This pinion takes a motor's torque from its shaft to three planets: 1.25 N·m at standstill, 0.9 N·m up to about 900 rpm, and about half of that at 1,500 rpm, the top speed. It must stay in the gearhead when the motor is pulled off. From the motor's face, the shaft of 6.35 mm reaches 21 mm; a clamp collar bored 10.02 mm squeezes the pinion onto it from 3.7 to 13.7 mm, with a 2.5 mm pin at 10.7 mm whose tip is 3.8 mm from the axis; and a 6001 bearing (12 mm bore) lies from 20 to 28 mm, held by a circlip on the motor side. The planets have 36 teeth of module 0.5, 20°, on a 15 mm radius from 48.2 to 60.2 mm, for 24 teeth here, inside a carrier bored 15 mm from 33 to 61.6 mm; 2,500 a year are needed, and we cannot grind teeth.

One end must spring and the other must resist wear. 42CrMo4, quenched and tempered, does the first, and induction hardening of the teeth alone does the second without moving the reamed bore.

The hub is 10 mm outside and 6.37 mm inside, with a 1 mm slit across it, 14 mm long. The slit stops before the circlip groove and bearing seat, so clamping does not distort them. The bore is 19 mm deep, 1 mm past the shaft's end. A 2.7 mm hole takes the collar's pin loosely.

The bearing seat is ground to 12.005 mm against a 16 mm shoulder. Behind that, a 9.6 mm neck lies below the tooth roots at 10.75 mm, so the hob runs out freely.

The teeth are 13 mm long and overlap the planets at both ends. Each is thinned by 0.02 mm for play. They end 1.2 mm short of the carrier's floor.

The part in CadQuery (millimetres):

```python
"""Sun pinion. The sun on a hollow, slit hub; the neck behind the teeth lets the hob run out.
z = 0 is the hub's open end, 3 mm in front of the motor's face; +z runs toward the teeth."""

import math
import cadquery as cq

LEAD_IN = 0.3  # chamfer on bores, spigots and the mouths of holes
DRILL_ANGLE = 118
JOURNAL_FIT = 0.005  # k5 under every ball bearing
REAM_STOCK = 0.2
UNDERCUT_R, UNDERCUT_DEPTH = 0.5, 0.3  # beside a shoulder, where the grinding wheel runs out
MOTOR_SHAFT_D = 6.35
ADAPTER_L = 42.5
PLUG_AT = 8.7
SPIGOT_L = 5
SPIGOT_END_GAP = 0.2
MODULE, PRESSURE_ANGLE, THINNING = 0.5, 20, 0.02  # 0.04 of backlash a mesh: about 10 arc-minutes at the output
SUN_TEETH = 24
MESH_W = 13
SHOULDER_D = 16
PINION_SHOULDER_L = 2
HUB_D, HUB_RELIEF_D, HUB_BORE_DEPTH, HUB_SLIT_L, SLIT_W, PINION_NECK_D = 10, 11.5, 19, 14, 1, 9.6
HUB_PLAY = 0.02  # F7 on the motor shaft
COLLAR_W = 10
COLLAR_PIN_D = 2.5
COLLAR_PIN_PLAY = 0.2
COLLAR_PIN_AT = 2
GEAR_BORE, GEAR_BEARING_W = 12, 8  # 6001: one locates the pinion and closes the grease room there, one locates the carrier
SHAFT_GROOVE_D = 11.5
SHAFT_GROOVE_W = 1.1
CLIP_EDGE = 1.2
X_PINION = 3
X_INPUT_BEARING = 20
X_RING = ADAPTER_L
X_MESH = X_RING + SPIGOT_L + SPIGOT_END_GAP
HUB_L = PLUG_AT + COLLAR_W / 2 - X_PINION
HUB_PIN_AT = PLUG_AT + COLLAR_PIN_AT - X_PINION
PINION_GROOVE_TO = X_INPUT_BEARING - X_PINION
PINION_SEAT_FROM = PINION_GROOVE_TO - SHAFT_GROOVE_W - CLIP_EDGE
PINION_SEAT_TO = PINION_GROOVE_TO + GEAR_BEARING_W
SUN_FROM = X_MESH - 0.3 - X_PINION
PINION_L = SUN_FROM + MESH_W


def polar(radius, degrees):
    return radius * math.cos(math.radians(degrees)), radius * math.sin(math.radians(degrees))


def slope(degrees):
    return math.tan(math.radians(degrees))


def turned(*points):
    """A half section from (diameter, z) points, revolved about z."""
    section = cq.Workplane("XZ").polyline([(d / 2, z) for d, z in points]).close()
    return section.revolve(360, (0, 0, 0), (0, 1, 0))


def undercut(d, middle):
    """A round-bottomed groove in a journal of diameter d."""
    return (
        cq.Workplane("XZ")
        .pushPoints([(d / 2 - UNDERCUT_DEPTH + 2 * UNDERCUT_R, middle)])
        .slot2D(4 * UNDERCUT_R, 2 * UNDERCUT_R)
        .revolve(360, (0, 0, 0), (0, 1, 0))
    )


def tooth_flank(teeth, root, tip, thicker):
    """(radius, degrees from the tooth's middle) along an involute flank."""
    pitch = MODULE * teeth / 2
    base = pitch * math.cos(math.radians(PRESSURE_ANGLE))
    involute = lambda r: math.tan(math.acos(base / r)) - math.acos(base / r)
    half = (math.pi * MODULE / 2 + thicker) / (2 * pitch) + involute(pitch)
    start = max(root, base)
    return [(r, math.degrees(half - involute(r))) for r in (start + (tip - start) * k / 4 for k in range(5))]


def tip_d(teeth):
    return MODULE * (teeth + 2)


def spur_outline(plane, teeth):
    # the hob's round root is drawn with corners
    root, tip = MODULE * (teeth / 2 - 1.25), tip_d(teeth) / 2
    flank, step = tooth_flank(teeth, root, tip, -THINNING), 360 / teeth
    foot, crest = flank[0][1], flank[-1][1]
    outline = plane.moveTo(*polar(root, -foot))
    for a in (k * step for k in range(teeth)):
        rising = [polar(r, a - w) for r, w in flank]
        falling = [polar(r, a + w) for r, w in reversed(flank)]
        outline = (
            outline.lineTo(*rising[0])
            .spline(rising[1:], includeCurrent=True)
            .threePointArc(polar(tip, a), polar(tip, a + crest))
            .spline(falling[1:], includeCurrent=True)
            .lineTo(*polar(root, a + foot))
            .threePointArc(polar(root, a + step / 2), polar(root, a + step - foot))
        )
    return outline.close()


c, seat, shoulder_to = LEAD_IN, GEAR_BORE + JOURNAL_FIT, PINION_SEAT_TO + PINION_SHOULDER_L
groove_from = PINION_GROOVE_TO - SHAFT_GROOVE_W
pinion = turned(
    (0, 0), (HUB_D - 2 * c, 0), (HUB_D, c), (HUB_D, HUB_L), (HUB_RELIEF_D, HUB_L), (HUB_RELIEF_D, PINION_SEAT_FROM - c),
    (seat, PINION_SEAT_FROM), (seat, groove_from), (SHAFT_GROOVE_D, groove_from), (SHAFT_GROOVE_D, PINION_GROOVE_TO),
    (seat, PINION_GROOVE_TO), (seat, PINION_SEAT_TO), (SHOULDER_D, PINION_SEAT_TO), (SHOULDER_D, SUN_FROM), (0, SUN_FROM),
)
pinion = pinion.cut(undercut(GEAR_BORE, PINION_SEAT_TO - UNDERCUT_R))

neck = (
    cq.Sketch()
    .push([((PINION_NECK_D + SHOULDER_D) / 2, (shoulder_to + SUN_FROM) / 2)])
    .rect(SHOULDER_D, SUN_FROM - shoulder_to)
    .reset()
    .vertices()
    .fillet(UNDERCUT_R)
    .reset()
)
pinion = pinion.cut(cq.Workplane("XZ").placeSketch(neck).revolve(360, (0, 0, 0), (0, 1, 0)))

tip = tip_d(SUN_TEETH)
sun = spur_outline(cq.Workplane("XY", origin=(0, 0, SUN_FROM)), SUN_TEETH).extrude(MESH_W)
sun = sun.cut(turned((tip + c, PINION_L - 1.5 * c), (tip + c, PINION_L), (tip - 2 * c, PINION_L)))
pinion = pinion.union(sun)

# the reamed bore ends in the point of its drill, which runs on past the reamer
bore, drill, drill_depth = MOTOR_SHAFT_D + HUB_PLAY, MOTOR_SHAFT_D - REAM_STOCK, HUB_BORE_DEPTH + 1
pinion = pinion.cut(turned(
    (0, 0), (bore + 2 * c, 0), (bore, c), (bore, HUB_BORE_DEPTH), (drill, HUB_BORE_DEPTH), (drill, drill_depth),
    (0, drill_depth + drill / 2 / slope(DRILL_ANGLE / 2)),
))
pinion = pinion.cut(cq.Workplane("XY").box(SHOULDER_D, SLIT_W, HUB_SLIT_L, centered=(True, True, False)))
pinion = pinion.cut(  # for the collar's pin
    cq.Workplane("XZ", origin=(0, 0, HUB_PIN_AT)).circle((COLLAR_PIN_D + COLLAR_PIN_PLAY) / 2).extrude(-HUB_D)
)

result = pinion
```
